The main spring of a passive prosthetic foot joins the ankle to the forefoot and stores energy at push-off. 1,000 a year.

Datum: the leg's axis on the spring's flat upper ankle face; x forward along that face, z square to it.

- Ankle: flat from x = -34.5 to 10. Two M8 screws at x = -17, y = ±12.5; two 4 mm dowels at x = -28, y = ±8. Ahead of x = 10 the block above curves away on a 130 mm radius.
- Heel spring: bolted beneath by two M6 screws at y = ±13, through x = 81.4, z = 7.6, on a flat turned 8° upward.
- Floor contact at x = 129, z = 12.6.
- Proof: 2,490 N at x = 145, z = 19.3, leaning 40° back from z.
- Each side of the forefoot follows a 10° side slope.
- Shoe room: 65 mm wide, to x = 200.
- Wet use.
- A fit-check set comes first, from a shop that moulds plastics but cannot laminate.

The load's lever about x = 10 is 118 mm, so the spring must carry 294 N·m there. At 57 x 6 mm that is 860 MPa, which calls for carbon/epoxy at 1,200 MPa. A 5 mm section would see about 1,240 MPa.

The listed material, PPS-GF40, is for the fit-check set, which the shop can injection mould. It proves shape and holes and must never be walked on. The load-bearing spring has the same shape in carbon/epoxy.

The section stays 6 mm past the midfoot screws, then thins to 4 mm at the ball and 2.8 mm at the toe as the moment falls. A central 1.6 mm slit lets each toe move alone, and one shape serves left and right feet. The slit ends in a 4 mm hole, 17 mm ahead of the M6 screws. The screw holes are plain, 8.4 and 6.3 mm, so no countersink cuts the outer plies. The rim has 1° of draft.

The part in FreeCAD (millimetres):

```python
"""Keel."""

import math

import FreeCAD as App
import Part
from FreeCAD import Vector

WIDTH = 57
SEAT_SLOPE = 20
MID_SLOPE = 12
TOE_RISE = 12
RIM_DRAFT = 1
KEEL_T = 6
KEEL_REAR, KEEL_TIP = -34.5, 181
KEEL_REAR_R, TOE_CORNER_R = 16, 16
SEAT_END = 10
INSTEP_R = 250
TOP_FLAT, TOP_BALL_R = 56, 170
SOLE_FLAT, SOLE_BALL_R = 43, 200  # the wider sweep below thins the toes to 2.8 mm
TOE_TAPER_FROM, TOE_TAPER_R = 119, 200
SLIT_W = 1.6
SLIT_END_ON_FLAT, SLIT_END_D = 17, 4  # stop hole, well ahead of the M6 screws
ANKLE_BOLT_X, ANKLE_BOLT_Y, ANKLE_HOLE_D = -17, 12.5, 8.4
MID_BOLT_ON_FLAT, MID_BOLT_Y, MID_HOLE_D = 37, 13, 6.3
DOWEL_X, DOWEL_Y = -28, 8
DOWEL_KEEL_D = 4.1
INSTEP_TURN = SEAT_SLOPE - MID_SLOPE
MID_ON_SEAT = App.Placement(
    Vector(SEAT_END, 0, INSTEP_R), App.Rotation(Vector(0, 1, 0), -INSTEP_TURN)
) * App.Placement(Vector(MID_BOLT_ON_FLAT, 0, -INSTEP_R), App.Rotation())
ANKLE_BOLTS = [(ANKLE_BOLT_X, y) for y in (-ANKLE_BOLT_Y, ANKLE_BOLT_Y)]
DOWELS = [(DOWEL_X, y) for y in (-DOWEL_Y, DOWEL_Y)]
MID_BOLTS = [(0, y) for y in (-MID_BOLT_Y, MID_BOLT_Y)]
SLIT_END = MID_ON_SEAT.multVec(Vector(SLIT_END_ON_FLAT, 0, 0)).x
PAST = 100  # a cut that runs right through


def heading(angle):
    a = math.radians(angle)
    return Vector(math.cos(a), 0, math.sin(a))


def upward_arc(start, angle, radius, turn):
    """An arc in the XZ plane that leaves start at angle and bends upward by turn."""
    centre = start + heading(angle + 90) * radius
    middle = centre - heading(angle + turn / 2 + 90) * radius
    end = centre - heading(angle + turn + 90) * radius
    return Part.Arc(start, middle, end).toShape(), end


def keel_line(depth, flat, ball_r):
    """One face of the keel from the side: seat, instep, middle flat, ball and toe."""
    rear = Vector(KEEL_REAR - 10, 0, -depth)
    seat_end = Vector(SEAT_END, 0, -depth)
    instep, instep_end = upward_arc(seat_end, 0, INSTEP_R + depth, INSTEP_TURN)
    middle_end = instep_end + heading(INSTEP_TURN) * flat
    ball, ball_end = upward_arc(middle_end, INSTEP_TURN, ball_r, MID_SLOPE + TOE_RISE)
    toe_end = ball_end + heading(INSTEP_TURN + MID_SLOPE + TOE_RISE) * 30
    edges = [
        Part.makeLine(rear, seat_end),
        instep,
        Part.makeLine(instep_end, middle_end),
        ball,
        Part.makeLine(ball_end, toe_end),
    ]
    return edges, rear, toe_end


def keel_side():
    top, top_rear, top_toe = keel_line(0, TOP_FLAT, TOP_BALL_R)
    sole, sole_rear, sole_toe = keel_line(KEEL_T, SOLE_FLAT, SOLE_BALL_R)
    toe = Part.makeLine(top_toe, sole_toe)
    rear = Part.makeLine(sole_rear, top_rear)
    return Part.Face(Part.Wire(top + [toe] + sole[::-1] + [rear]))


def keel_outline(z, inset):
    """The keel from above at height z, drawn in by inset all round."""
    half = WIDTH / 2
    rear_x, rear_y = KEEL_REAR + KEEL_REAR_R, half - KEEL_REAR_R
    taper_y = half - TOE_TAPER_R
    # the toe corner touches both the taper arc and the tip
    corner_x = KEEL_TIP - TOE_CORNER_R
    reach = TOE_TAPER_R - TOE_CORNER_R
    run = corner_x - TOE_TAPER_FROM
    corner_y = taper_y + math.sqrt(reach**2 - run**2)
    turn = math.degrees(math.asin(run / reach))

    def arc(x, y, radius, start, end):
        return Part.makeCircle(radius - inset, Vector(x, y, z), Vector(0, 0, 1), start, end)

    def line(x1, y1, x2, y2):
        return Part.makeLine(Vector(x1, y1, z), Vector(x2, y2, z))

    side, rear, tip = half - inset, KEEL_REAR + inset, KEEL_TIP - inset
    return Part.Wire([
        arc(rear_x, -rear_y, KEEL_REAR_R, 180, 270),
        line(rear_x, -side, TOE_TAPER_FROM, -side),
        arc(TOE_TAPER_FROM, -taper_y, TOE_TAPER_R, 270, 270 + turn),
        arc(corner_x, -corner_y, TOE_CORNER_R, 270 + turn, 360),
        line(tip, -corner_y, tip, corner_y),
        arc(corner_x, corner_y, TOE_CORNER_R, 0, 90 - turn),
        arc(TOE_TAPER_FROM, taper_y, TOE_TAPER_R, 90 - turn, 90),
        line(TOE_TAPER_FROM, side, rear_x, side),
        arc(rear_x, rear_y, KEEL_REAR_R, 90, 180),
        line(rear, rear_y, rear, -rear_y),
    ])


def keel_blank():
    side = keel_side().translated(Vector(0, -WIDTH, 0)).extrude(Vector(0, 2 * WIDTH, 0))
    bottom = -KEEL_T - 1
    rim = Part.makeLoft(
        [
            keel_outline(bottom, 0),
            keel_outline(bottom + WIDTH, WIDTH * math.tan(math.radians(RIM_DRAFT))),
        ],
        True,
        True,
    )
    return side.common(rim)


def hole(x, y, diameter):
    return Part.makeCylinder(diameter / 2, PAST, Vector(x, y, -PAST / 2))


keel = keel_blank()
keel = keel.cut(Part.makeBox(KEEL_TIP, SLIT_W, PAST, Vector(SLIT_END, -SLIT_W / 2, -PAST / 2)))

mid_holes = [hole(SLIT_END_ON_FLAT, 0, SLIT_END_D)]
mid_holes += [hole(x, y, MID_HOLE_D) for x, y in MID_BOLTS]
holes = [h.transformed(MID_ON_SEAT.toMatrix()) for h in mid_holes]
holes += [hole(x, y, ANKLE_HOLE_D) for x, y in ANKLE_BOLTS]
holes += [hole(x, y, DOWEL_KEEL_D) for x, y in DOWELS]
for h in holes:
    keel = keel.cut(h)

result = keel.removeSplitter()
Part.show(result)
```
